- Takes the cord by which a pipe crawler is hauled back when it sticks.
- Datum: level of the crawler's underside, at the middle of its rear face, which is flat from z 3.5 up; x across, z up.
- The rear face has four M3 threads, 7 mm deep, at x ±7.5 and z 11.5 and 26.
- Above it, at z 46.5, the tether plugs in. Its recess starts at z 35 and must stay open.
- The cord ends in a hook up to 7 mm thick.
- Load: 490 N straight to the rear, without permanent bending.
- Works in water and grit.
- 200 a year.

The pull has to reach four small threads without bending the part for good. An angle of 2.5 mm 304 sheet does it: one leg flat on the rear face, the other pointing back with an 8 mm eye. Its top lies at z 34, just under the connector's recess.

The pull runs along the middle of the upper leg, at z 32.75, which is 6.75 mm above the upper screws. There the 24 mm width is down to 17.2 beside the holes, and 490 × 6.75/17.9 gives 185 MPa, against a yield of about 210. Thinner sheet, at 2 mm, would see about 300 and bend.

The upper screw holes end 1.3 mm below the bend. Cut in the flat they would be pulled oval, so all holes are drilled after bending. The free corners are rounded to 3 mm.

The model, in CadQuery:

```python
"""Tow bracket. Its back lies on y = 0; z is the height on the frame."""

import cadquery as cq

CLEAR = {3: 3.4, 5: 5.2}
TOW_W, TOW_H, TOW_TOP, TOW_REACH, TOW_R = 24, 26, 34, 18.5, 3
TOW_T = 2.5  # also the inside radius of its bend
TOW_EYE_D, TOW_EYE_Y = 8, 11.5
TOW_SCREWS = [(x, h) for x in (-7.5, 7.5) for h in (11.5, 26)]

tow = (
    cq.Workplane("YZ")
    .polyline([(0, TOW_TOP - TOW_H), (0, TOW_TOP), (-TOW_REACH, TOW_TOP), (-TOW_REACH, TOW_TOP - TOW_T),
               (-TOW_T, TOW_TOP - TOW_T), (-TOW_T, TOW_TOP - TOW_H)])
    .close()
    .extrude(TOW_W / 2, both=True)
    .edges(cq.selectors.NearestToPointSelector((0, -TOW_T, TOW_TOP - TOW_T)))
    .fillet(TOW_T)
    .edges(cq.selectors.NearestToPointSelector((0, 0, TOW_TOP)))
    .fillet(2 * TOW_T)
    .edges("(|Y and <Z) or (|Z and <Y)")
    .fillet(TOW_R)
    .copyWorkplane(cq.Workplane("XY", origin=(0, 0, TOW_TOP)))
    .pushPoints([(0, -TOW_EYE_Y)])
    .hole(TOW_EYE_D, TOW_T)
    .copyWorkplane(cq.Workplane("XZ"))
    .pushPoints(TOW_SCREWS)
    .circle(CLEAR[3] / 2)
    .cutBlind(TOW_T)
)

result = tow
```
